- One of two side plates of a toy's clockwork. It carries one end of every shaft, closes the motor and helps to hang it under a deck.
- Datum: x = 0 at the second shaft, z = 0 at the table. All shafts but the upright mast are square to the plate.
- Arbor: 3.0 mm journal at x 3.8, z 28.5. Three pivots of 1.4 mm at x 0, −11 and −20, all at z 14.6.
- Bridge: two tabs, 2.4 × 1.21 mm, at x −9 and 16.5, z 20.1. It carries the mast's lower bearing.
- Opposite frame: flanges 0.46 mm thick at x −24.8 and 19.8, each with 3 mm tabs at z 15 and 31 to fold over this plate.
- Deck: 0.25 mm sheet, underside at z 39.75, slotted for 3 mm tabs at x ±14. Above it stands a hollow round tower, 47.5 mm across inside, with its axis at x 0 and 15.3 mm from this plate's inner face, on the frame's side.
- A curved floor rises to z 5 at the plate's rear end.
- Worst load: 16 N on a bearing, when a hand overwinds.
- Oiled once; 100,000 a year.

Every interface is a hole, a slot or a tab in one plane, so one flat stamping does it all. The die fixes the gear centres for every motor.

- **Sheet:** 0.46 mm DC01, blackened. At 16 N the arbor's hole carries 16 / (3 × 0.46) = 12 MPa and a 1.4 mm pivot's hole 25 MPa. Plain oiled holes are enough, and no bushes are needed.
- **Play:** 0.12 mm, so the holes are 3.12 and 1.52 mm.
- **Outline:** 48 mm long, from z 7 up to the deck. It overlaps the frame's flanges by 1.5 mm at each end, which leaves metal outside the four closing slots.
- **Bridge slots:** 0.04 mm clear on each side, because they locate the mast's lower bearing.
- **Hanging:** two 3 mm tabs on the top edge go through the deck and fold inward over the motor, within the tower's foot.

The model, in build123d:

```python
"""Motor cover."""

from functools import cache
from math import radians, sqrt
from build123d import *

TIN, TIN_R = 0.25, 0.5
STEEL = 0.46
TAB_W, TAB_REACH = 3, 2.2
FOLD = 0.6  # inside radius of a folded tab, in thicknesses
SLOT_PLAY = 0.15  # at each end of a tab's width in its slot
DECK_Z = 40
WINDOW_X = 3.8
MAIN_MODULE = 0.6
MODULE = 0.5
MAIN_TEETH = 40
PINION_TEETH = 8
SECOND_TEETH = 36
FAST_TEETH = 8
ARBOR_X, ARBOR_Z = WINDOW_X, 28.5
SECOND_Z = ARBOR_Z - sqrt((MAIN_MODULE * (MAIN_TEETH + PINION_TEETH) / 2) ** 2 - ARBOR_X**2)
STAR_X = -MODULE * (SECOND_TEETH + FAST_TEETH) / 2
PALLET_REACH = 9
PALLET_X = STAR_X - PALLET_REACH
COVER_Y = 15.3
PLATE_REAR, PLATE_FRONT, PLATE_LOW, PLATE_CORNER = -25, 20, 7, 2
FLANGE_Z = 23
COVER_LAP = 1.5
CLOSING_TABS = (-8, 8)
DECK_TABS = (-14, 14)
RUN = 0.12
JOURNAL_D = 3
PIVOT_D = 1.4
BRIDGE_T = 1.21
BRIDGE_Z = 19.5
BRIDGE_BARS = (-9, 16.5)
BRIDGE_TAB_W = 2.4
DECK_UNDER = DECK_Z - TIN


def outline(points):
    """A closed outline through (x, y) or (x, y, corner radius)."""
    with BuildSketch() as sketch:
        Polygon(*[p[:2] for p in points], align=None)
        for x, y, radius in (p for p in points if len(p) == 3):
            fillet(sketch.vertices().sort_by_distance((x, y, 0))[0], radius)
    return sketch.sketch


def box(x0, x1, y0, y1, radius=None):
    return [(x, y, radius) if radius else (x, y) for x, y in ((x0, y0), (x1, y0), (x1, y1), (x0, y1))]


def edge(plane, x, y, turn=0):
    """A place on a panel's edge: its y points out of the panel."""
    return Plane(plane.location * Location((x, y, 0), turn))


def panel(plane, points, thickness=TIN, mode=Mode.ADD):
    extrude(plane * outline(points), thickness, dir=plane.z_dir, mode=mode)


def pierce(plane, x, y, diameter, thickness=TIN):
    with BuildSketch(edge(plane, x, y)) as hole:
        Circle(diameter / 2)
    extrude(hole.sketch, thickness, mode=Mode.SUBTRACT)


def slot_gap(tab):
    """Half the width of a slot: the tab and the radius that it is folded to."""
    return (FOLD + 0.6) * tab


def slot(plane, tab=TIN, thickness=TIN, width=TAB_W):
    """The slot for a tab, about the plane's origin."""
    half, gap = width / 2 + SLOT_PLAY, slot_gap(tab)
    panel(plane, box(-half, half, -gap, gap), thickness, Mode.SUBTRACT)


def bend(plane, width, angle, thickness=TIN, radius=TIN_R):
    """A bend at an edge, up if the angle is positive. Gives the plane of the flange beyond it."""
    height, way = (thickness + radius, 1) if angle > 0 else (-radius, -1)
    section = Plane(plane.origin, plane.x_dir, -plane.y_dir) * outline(box(-width / 2, width / 2, 0, thickness))
    revolve(section, Axis(plane.origin + plane.z_dir * height, plane.x_dir * way), abs(angle))
    return Plane(plane.location * Pos(0, 0, height) * Rot(angle, 0, 0) * Pos(0, 0, -height))


def flap(plane, width, length, thickness=TIN):
    radius = min(width / 3, length * 0.6)
    panel(plane, [(-width / 2, 0), (width / 2, 0), (width / 2, length, radius), (-width / 2, length, radius)], thickness)


def tab(plane, grip, angle, folded, thickness=TIN, width=TAB_W, reach=TAB_REACH):
    """A tab that passes through grip and is folded over behind it; straight as it leaves the die."""
    radius = FOLD * thickness
    neck = max(grip - radius, 0)
    if not folded:
        return flap(plane, width, neck + radians(abs(angle)) * (radius + thickness / 2) + reach, thickness)
    if neck:
        panel(plane, box(-width / 2, width / 2, 0, neck), thickness)
    flap(bend(edge(plane, 0, neck), width, angle, thickness, radius), width, reach, thickness)


def plate_holes(plate):
    """Bearings, the same in both plates."""
    pierce(plate, ARBOR_X, ARBOR_Z, JOURNAL_D + RUN, STEEL)
    for x in (0, STAR_X, PALLET_X):
        pierce(plate, x, SECOND_Z, PIVOT_D + RUN, STEEL)


def bridge_slot(plate, x):
    half_w, half_t = BRIDGE_TAB_W / 2 + 0.04, BRIDGE_T / 2 + 0.04
    panel(edge(plate, x, BRIDGE_Z + BRIDGE_T / 2), box(-half_w, half_w, -half_t, half_t), STEEL, Mode.SUBTRACT)


@cache
def make_motor_cover(folded=True):
    plate = Plane.XZ.offset(-COVER_Y - STEEL)
    with BuildPart() as cover:
        panel(plate, box(PLATE_REAR - COVER_LAP, PLATE_FRONT + COVER_LAP, PLATE_LOW, DECK_UNDER, PLATE_CORNER), STEEL)
        plate_holes(plate)
        for x in BRIDGE_BARS:
            bridge_slot(plate, x)
        for x in (PLATE_REAR + STEEL / 2, PLATE_FRONT - STEEL / 2):
            for along in CLOSING_TABS:
                slot(edge(plate, x, FLANGE_Z + along, 90), tab=STEEL, thickness=STEEL)
        for x in DECK_TABS:
            tab(edge(plate, x, DECK_UNDER), TIN + 0.05, 90, folded, STEEL)
    return cover.part


result = make_motor_cover()
```
